This is the outer half of a strap that holds a child's palm up in a prosthetic hand. Datum: the knuckle axis at mid-width.

- It starts on the inner face of the shell's thumb-side wall, 21.5 mm from the middle. Two fixing flanges, 6 mm across and 0.6 mm high, stand there at axis height, 20 and 28.2 mm back, and must not touch the skin.
- A liner covers the shell above; its edge crosses 3.6 mm below axis height at the datum and climbs rearward at 14°. From 46.7 mm back it covers the wall down to its lower edge. In front, the knuckle block ends 10 mm back.
- It passes under the palm with its underside 13 mm below the axis. The other half lies 3.5 mm higher and comes from the far wall.
- Hook and loop tape, 25 × 50 mm and 1.5 mm thick, joins the halves.
- The heel of the hand begins about 50 mm back.
- The strap's pull is about 25 N. Four fingertips press on the underside with 1 N each, and objects must not slip there. The middle and ring fingertips close 7.5 mm either side of the middle; the outer two are 12 mm wide and 22.5 mm out. The index fingertip reaches 5 mm in under this half's edge; the little one misses this half by 1.5 mm and presses on it only through a long object.
- Sweat and washing. 40 a year.

Grip decides the material. With only 1 N from each fingertip, the underside needs high friction, so this half is chloroprene rubber, 2 mm thick. It stands 1.4 mm above the flanges and covers them, except for the top of the front one, which lies under the liner.

The blank is cut flat, bent into place and glued to the wall. It runs down the wall, turns under the palm on a 2.5 mm inner radius and crosses to 15 mm past the middle. That makes the overlap 30 mm wide, which takes the 25 mm tape with a 2.5 mm sewing margin on each side.

The wall part is 35 mm long, from 11 to 46 mm back. The tape needs more length than that, so the overlap continues as a lip that bends down 38° and follows the heel of the hand. The tape's 12.5 cm² at 7 N/cm² holds 87 N, against 25 N. The lip's corners are rounded to 3 mm, so they don't catch and peel.

The model, in CadQuery:

```python
"""Palm support. The outer half, from the thumb side: it is drawn tight, and its hook tape is pressed onto the loop tape of the inner half. The fingers grip against its rubber.

The origin is at mid-width, level with the strap's underside and 13 mm below the knuckle axis; x runs rearward, and the thumb side is at -y."""

from math import cos, radians, sin, tan
import cadquery as cq

HAND_WIDTH = 66
BAR_THICK = 5
ARM_THICK = 4
BAR_Y = HAND_WIDTH / 2 - BAR_THICK  # inner faces
ARM_Y = BAR_Y - ARM_THICK
SHEET = 2.5
LINER = 2
LINER_HEM = 3.5  # the cap's liner ends under the shoulders, where the palm strap takes over
CAP_Y = ARM_Y
CAP_TILT = 14
STRAP = LINER
STRAP_Y = CAP_Y - SHEET  # outer faces, glued inside the cap's walls
PALM_FRONT, PALM_REAR, PALM_DROP, PALM_CORNER = 11, 46, 13, 2.5
LIP_X, LIP_RADIUS, LIP_ANGLE, LIP_LENGTH = 50, 5, 38, 11
LAP_WIDTH, LAP_CORNER = 30, 3  # where the halves overlap
LIP_ROOT = 1.8  # radius between lip and side


def lip_section(thick, front, length):
    """The side view of the palm strap, from x = front, round the knee and so far down the lip."""
    turn = radians(LIP_ANGLE)
    dx, dz = cos(turn), -sin(turn)
    knee_end = (LIP_X + LIP_RADIUS * sin(turn), LIP_RADIUS * (cos(turn) - 1))
    return (
        cq.Workplane("XZ")
        .moveTo(front, 0)
        .lineTo(LIP_X, 0)
        .tangentArcPoint(knee_end, relative=False)
        .line(length * dx, length * dz)
        .line(-thick * dz, thick * dx)
        .line(-length * dx, -length * dz)
        .tangentArcPoint((LIP_X, thick), relative=False)
        .lineTo(front, thick)
        .close()
    )


def strap_top(x):
    """The height, above the strap's underside, at which its ends meet the cap's liner."""
    return PALM_DROP + x * tan(radians(CAP_TILT)) - (LINER_HEM + 0.1) / cos(radians(CAP_TILT))


outer, inner, free, top = -STRAP_Y, -(STRAP_Y - STRAP), LAP_WIDTH / 2, strap_top(PALM_REAR) + 1
outer_corner = PALM_CORNER + STRAP
tilt = radians(CAP_TILT)

lip = lip_section(STRAP, PALM_REAR, LIP_LENGTH).extrude(LAP_WIDTH / 2, both=True)
above_strap = (
    cq.Workplane(cq.Plane((0, 0, strap_top(0)), (cos(tilt), 0, sin(tilt)), (-sin(tilt), 0, cos(tilt))))
    .rect(200, 200)
    .extrude(50)
)

half = (
    cq.Workplane("YZ")
    .workplane(offset=PALM_FRONT)
    .moveTo(free, 0)
    .lineTo(outer + outer_corner, 0)
    .tangentArcPoint((outer, outer_corner), relative=False)
    .lineTo(outer, top)
    .lineTo(inner, top)
    .lineTo(inner, STRAP + PALM_CORNER)
    .tangentArcPoint((inner + PALM_CORNER, STRAP), relative=False)
    .lineTo(free, STRAP)
    .close()
    .extrude(PALM_REAR - PALM_FRONT)
    .cut(above_strap)
    .union(lip)
)
half = half.faces(">X").edges("not |Y").fillet(LAP_CORNER)
for corner, radius in (((PALM_FRONT, free, 0), LAP_CORNER), ((PALM_REAR, -free, 0), LIP_ROOT)):
    half = half.edges("|Z").edges(cq.selectors.NearestToPointSelector(corner)).fillet(radius)

result = half
```
